An optical read head shifts sideways on a short rail, driven by an eccentric. This post carries both rail and motor, while a plate carrier passes through it. 1,000 a year; dry air up to 45 °C.

Datum: x from the middle of the foot, y from the front face, z from the floor.

- Rail: 51 long, 9 wide, along x at z 24, its back at y 1; M3 screws at x ±20.
- Motor: flange behind at y 10, pilot 16 at x 0, z 78; M3 screws at x ±19.
- Sensor with M5 x 0.5 thread, along y at x -20, z 68.
- The passing carrier and plate sweep everything right of x -11.4 between z 39 and 59.
- Floor: M4 screws from below at x ±13 and 3 mm dowels at x ±21, all at y 5.
- Chamber wall at x -28.9, roof lining at z 98.

The eccentric pushes sideways with 27 N at mid-stroke, at z 78.

Rail and motor must stay in line with each other, so one piece holds both: a 51 x 10 x 90 mm block of 6061-T6, milled and anodised.

The carrier needs a gap, cut from z 36 to 63 and open to the right, with 4.5 mm corners for the cutter. It ends at x -14, which leaves 2.6 mm beside the carrier and a spine 11.5 mm wide. The eccentric's 27 N acts 42 mm above the gap's lower edge: 1,130 N mm on 220 mm³ is 5 MPa. The motor's axis gives way by about 0.007 mm, so the spine is stiff enough.

The rail lies in a seat 1 mm deep and rests on its lower edge, which sets it level without a jig. The motor's pilot bore runs right through. Feet are tapped M4, 11 mm deep, with two pressed-in dowels outside them to fix the post's place on the floor.

The part in OpenSCAD (millimetres):

```openscad
// Cross post.

$fn = 96;

function span(size, middle = 0) = [middle - size / 2, middle + size / 2];

SHEET = 2;
FOOT_H = 20;
FLOOR = FOOT_H + SHEET;
M4_DEEP = 11;
PRESS = 0.03;  // interference of dowels
DOWEL_D = 3;
DOWEL_L = 8;
INDEX_D = 5;
SEAT = 1;
SMALL_EARS = 19;
SMALL_PILOT = 16;
FORK_Z = 34;
THROAT_R = 4.5;
CROSS_X = -54;
RAIL_Z = 12;
CAM_Z = 66;
RAIL_L = 51;
RAIL_W = 9;
RAIL_PITCH = 20;
POST_T = 10;
POST_H = 90;
CROSS_INDEX = [-74 - CROSS_X, FORK_Z + 56 - FLOOR];
POST_GAP = [[-14, RAIL_L], [36, 63]];
POST_RAIL = FORK_Z + RAIL_Z - FLOOR;
POST_CAM = FORK_Z + CAM_Z - FLOOR;
POST_HOLES = [for (p = [[RAIL_PITCH, POST_RAIL], [SMALL_EARS, POST_CAM]], s = [-1, 1]) [s * p[0], p[1]]];
POST_SEAT = [span(2 * RAIL_L), [POST_RAIL - RAIL_W / 2, POST_RAIL + RAIL_W / 2 + 1]];
POST_FEET = [for (x = span(26)) [x, POST_T / 2]];
POST_PINS = [for (x = span(42)) [x, POST_T / 2]];
eps = 0.01;

// A box between limits.
module block(x, y, z) {
    translate([x[0], y[0], z[0]])
        cube([x[1] - x[0], y[1] - y[0], z[1] - z[0]]);
}

// Round holes through the post, from front to rear, at [x, z].
module cross_bore(places, d) {
    for (p = places)
        translate([p[0], -eps, p[1]])
            rotate([-90, 0, 0])
                cylinder(d = d, h = POST_T + 2 * eps);
}

// Round holes up from the foot of the post, at [x, y].
module foot_bore(places, d, depth) {
    for (p = places)
        translate([p[0], p[1], -eps])
            cylinder(d = d, h = depth + eps);
}

// A rounded rectangle between limits in x and z, through the post.
module gap(u, v, radius) {
    translate([0, POST_T + eps, 0])
        rotate([90, 0, 0])
            linear_extrude(POST_T + 2 * eps)
                translate([u[0], v[0]])
                    offset(r = radius)
                        offset(delta = -radius)
                            square([u[1] - u[0], v[1] - v[0]]);
}

module post() {
    difference() {
        block(span(RAIL_L), [0, POST_T], [0, POST_H]);
        gap(POST_GAP[0], POST_GAP[1], THROAT_R);
        block(POST_SEAT[0], [-eps, SEAT], POST_SEAT[1]);  // the rail lies on its lower edge
        cross_bore([[0, POST_CAM]], SMALL_PILOT);
        cross_bore([CROSS_INDEX], INDEX_D);
        cross_bore(POST_HOLES, 3);
        foot_bore(POST_FEET, 4, M4_DEEP);
        foot_bore(POST_PINS, DOWEL_D - PRESS, DOWEL_L);
    }
}

post();
```
